Between a motor's 19-tooth pinion and a 32-tooth axle gear, this gear carries the drive of one track of a small robot. Both neighbours have module 1.25 and 20° teeth, 13 and 12 mm wide; measured from this gear's axis, the pinion's axis is 31.25 mm away and the axle gear's 39.375 mm away on the opposite side. It turns at 155 rpm on a drawn-cup needle bearing, 14 mm outside and 12 mm long, on a fixed pin between two sleeves 13 mm apart, in a greased closed case; the axle gear takes up to 15 N m in either direction, and 40 gears are needed a year.

The two centre distances fix 31 teeth. At the axle gear's 20 mm pitch radius, 15 N m is 750 N on the teeth. The pinion pushes the same way from the other side, so the bearing carries 1,500 N.

On the 12 mm of shared width, 750 N gives about 140 MPa at the tooth root by the Lewis formula. An idler's teeth bend both ways each turn, so I use 42CrMo4, turned and hobbed.

The gear is 12.8 mm wide, which leaves 0.2 mm of end play between the sleeves. The bore is 13.98 mm for a press fit on the bearing's cup, with a 0.4 mm lead-in on the side it enters. Nearly 11 mm of steel remains between bore and tooth root, so the thin cup is well backed. The blank stays a plain disc, with no web to machine.

The model, in CadQuery:

```python
"""Transfer gear."""

import math
import cadquery as cq

LEAD_IN = 0.4  # chamfer at the bore's mouth, where the bearing enters
GEAR_M = 1.25
TRANSFER_TEETH = 31
GEAR_W = 13
GEAR_BACKLASH = 0.12
TRANSFER_SEAT = 13.98


def polar(r, angle):
    return r * math.cos(math.radians(angle)), r * math.sin(math.radians(angle))


def tooth_half(module, teeth, backlash, r):
    """Half the angle that a 20 degree involute tooth takes at radius r."""
    pitch_r, pressure = module * teeth / 2, math.radians(20)
    a = math.acos(min(pitch_r * math.cos(pressure) / r, 1))
    return math.degrees((math.pi * module / 2 - backlash) / (2 * pitch_r) + math.tan(pressure) - pressure - math.tan(a) + a)


def involute(module, teeth):
    """20 degree teeth, one of them on +x."""

    def half(r):
        return tooth_half(module, teeth, GEAR_BACKLASH, r)

    pitch_r = module * teeth / 2
    base, root, tip = pitch_r * math.cos(math.radians(20)), pitch_r - 1.25 * module, pitch_r + module
    low = max(base, root + 0.3 * module)
    mid, foot = (low + tip) / 2, half(low) + math.degrees(0.2 * module / root)
    outline = cq.Workplane("XY").moveTo(*polar(root, foot - 360 / teeth))
    for k in range(teeth):
        a = k * 360 / teeth
        outline = (
            outline.lineTo(*polar(root, a - foot))
            .lineTo(*polar(low, a - half(low)))
            .threePointArc(polar(mid, a - half(mid)), polar(tip, a - half(tip)))
            .threePointArc(polar(tip, a), polar(tip, a + half(tip)))
            .threePointArc(polar(mid, a + half(mid)), polar(low, a + half(low)))
            .lineTo(*polar(root, a + foot))
        )
    return outline.close()


gear = (
    involute(GEAR_M, TRANSFER_TEETH)
    .extrude(GEAR_W - 0.2)
    .faces(">Z")
    .workplane(origin=(0, 0, 0))
    .cskHole(TRANSFER_SEAT, TRANSFER_SEAT + 2 * LEAD_IN, 90)
)

result = gear
```
